Four of these straight legs, splayed 20 degrees, carry a spraying drone and also hold its tank; 800 are needed a year. Along the leg from the skid's axis, a clamped joint for 18 mm tube has its inner shoulder at 10 mm and 4 mm pegs at 20 mm; a brace joint has like pegs at 108 mm; the tank's clamp takes a 4 mm rivet from one side at 300 mm; and a socket of 18.2 mm bore runs from 436 mm to its floor at 465 mm, with an M3 cross bolt at 449 mm. The pegs enter from both sides in the plane of the splay, and rivet and bolt lie square to it; a hard landing pushes the foot straight up with 283 N, and the leg is splashed with spray.

The worst place is the socket's mouth. The foot lies 149 mm outboard of it, so 283 N gives 42 N·m if the braces take nothing. An 18 x 1.5 mm tube of 6061-T6 then sees 142 MPa, against a yield of about 240 MPa. A 1 mm wall would see 196 MPa and leave little for a rougher landing.

I saw the tube to 454.8 mm, from the lower joint's shoulder to the socket's floor, and drill every hole in one jig, so that skid, brace and tank line up. The pegs' holes are 4.3 mm through both walls. The bolt's 3.2 mm hole lies square to the splay, on the line where landing loads neither stretch nor squeeze the tube, so it costs almost no strength at the most loaded end. The rivet's hole is 4.1 mm, in one wall only. Anodising protects the tube.

The part in CadQuery (millimetres):

```python
"""Leg."""

import math
import cadquery as cq


def cos(degrees):
    return math.cos(math.radians(degrees))


ARM_Z = 496
GEAR_D = 18
LEG_WALL = 1.5
BOLT_FIT = 3.2
RIVET_HOLE = 4.1
PLATE_GAP = 46
LOWER_T = 3  # thickness of the frame's lower plate; the legs' sockets are screwed to its underside, and bend it in a landing
LOWER_Z = ARM_Z - PLATE_GAP / 2 - LOWER_T
SPLAY = 20
FOAM_D = 27
SKID_Z = FOAM_D / 2
LEG_TOP = (LOWER_Z - SKID_Z) / cos(SPLAY)  # along the leg, from the skid's axis to the lower plate
SOCKET_SEAT = 21
SOCKET_BOLT = 37
TEE_SEAT = 10
PEG_AT = 10
PEG_HOLE = 4.3
LEG_L = LEG_TOP - SOCKET_SEAT - TEE_SEAT
BRACE_AT = 108
HANGER_AT = 300
LEG_BOLT, LEG_RIVET, LEG_PEGS = LEG_L + SOCKET_SEAT - SOCKET_BOLT, HANGER_AT - TEE_SEAT, (PEG_AT, BRACE_AT - TEE_SEAT)  # from the tube's foot


def tube(d, wall, length):
    """A sawn tube along z from 0."""
    return cq.Workplane("XY").circle(d / 2).circle(d / 2 - wall).extrude(length)


def pegged(stem, places):
    """A tube with cross holes for the clamped joints' pegs."""
    pegs = (
        cq.Workplane("YZ")
        .pushPoints([(0, z) for z in places])
        .circle(PEG_HOLE / 2)
        .extrude(GEAR_D, both=True)
    )
    return stem.cut(pegs)


bolt = cq.Workplane("XZ").center(0, LEG_BOLT).circle(BOLT_FIT / 2).extrude(GEAR_D, both=True)
rivet = cq.Workplane("XZ").center(0, LEG_RIVET).circle(RIVET_HOLE / 2).extrude(-GEAR_D)  # through the +y wall only

result = pegged(tube(GEAR_D, LEG_WALL, LEG_L), LEG_PEGS).cut(bolt).cut(rivet)
```
